A robot's waist turns more than a full circle, so its end stop is a loose steel dog that the turning shoulder pushes round the base. This part is fixed under the shoulder and does the pushing, in both directions.

Datum: the waist axis and the shoulder's flat underside.
- Shoulder (cast aluminium): a pocket 5 mm deep, from 74 to 92 mm out, with sides on radial lines at ±13° and 4 mm corners. In its floor are two M6 threads, 13.5 mm deep, 83 mm out and 9 mm to each side.
- Dog: its lug spans 79 to 93 mm from the axis, and 1 to 11.6 mm below the underside.
- The base's rim passes 12 mm below the underside and must not be touched.
- Load: 3.5 kN from the drive; about 15 kN in a full-speed crash, after which the joint is inspected.
- Greasy, enclosed space.
- 1,500 a year.

The load comes sideways, so the pocket should carry it and not the screws. I fill the pocket with 0.05 mm of play all round and make the block 15 mm high. It then stands 10 mm out, meets the lug over 9 mm of height and clears the rim by 2 mm.

The flat contact is about 9 × 9.4 mm, so a 15 kN crash presses it with some 180 MPa. C45 bears that. The pocket's side has only 5 × 10 mm: about 70 MPa from the drive, but near 290 MPa in the crash. The aluminium may dent there, which is what the inspection is for.

Two M6 screws hold the block in and keep it from tipping, since the dog pushes 8 mm below the middle of the pocket's side. Their heads sink into 11 mm counterbores 6.5 mm deep, clear of the rim, over 8.5 mm of steel. The block is milled from square bar with its counterbores, turned over and faced, then tumbled and blackened.

The part in OpenSCAD (millimetres):

```openscad
// Stop block, drawn upside down about the waist axis: z = 0 lies on the pocket's floor, 5 mm above the shoulder's underside, and z points down.

$fn = 96;

CLEARANCE = 6.6;  // M6
SCREW_HEAD = 11;

BLOCK_ARC = 26;
BLOCK_CORNER = 4;
BLOCK_HEIGHT = 15;
BLOCK_WEB = 8.5;
BLOCK = [for (p = [[78, -1], [88, -1], [88, 1], [78, 1]])
    [p[0], p[1] * (p[0] * tan(BLOCK_ARC / 2) - BLOCK_CORNER / cos(BLOCK_ARC / 2))]];
BLOCK_SCREWS = [[83, -9], [83, 9]];
BLOCK_PLAY = 0.05;

eps = 0.01;

module outline(points, r) {
    hull()
        for (p = points)
            translate(p) circle(r);
}

module screw_hole() {
    // screw hole
    translate([0, 0, -eps])
        cylinder(d = CLEARANCE, h = BLOCK_HEIGHT + 2 * eps);
    // screw head
    translate([0, 0, BLOCK_WEB])
        cylinder(d = SCREW_HEAD, h = BLOCK_HEIGHT - BLOCK_WEB + eps);
}

module block() {
    difference() {
        linear_extrude(BLOCK_HEIGHT)
            outline(BLOCK, BLOCK_CORNER - BLOCK_PLAY);
        for (p = BLOCK_SCREWS)
            translate(p) screw_hole();
    }
}

block();
```
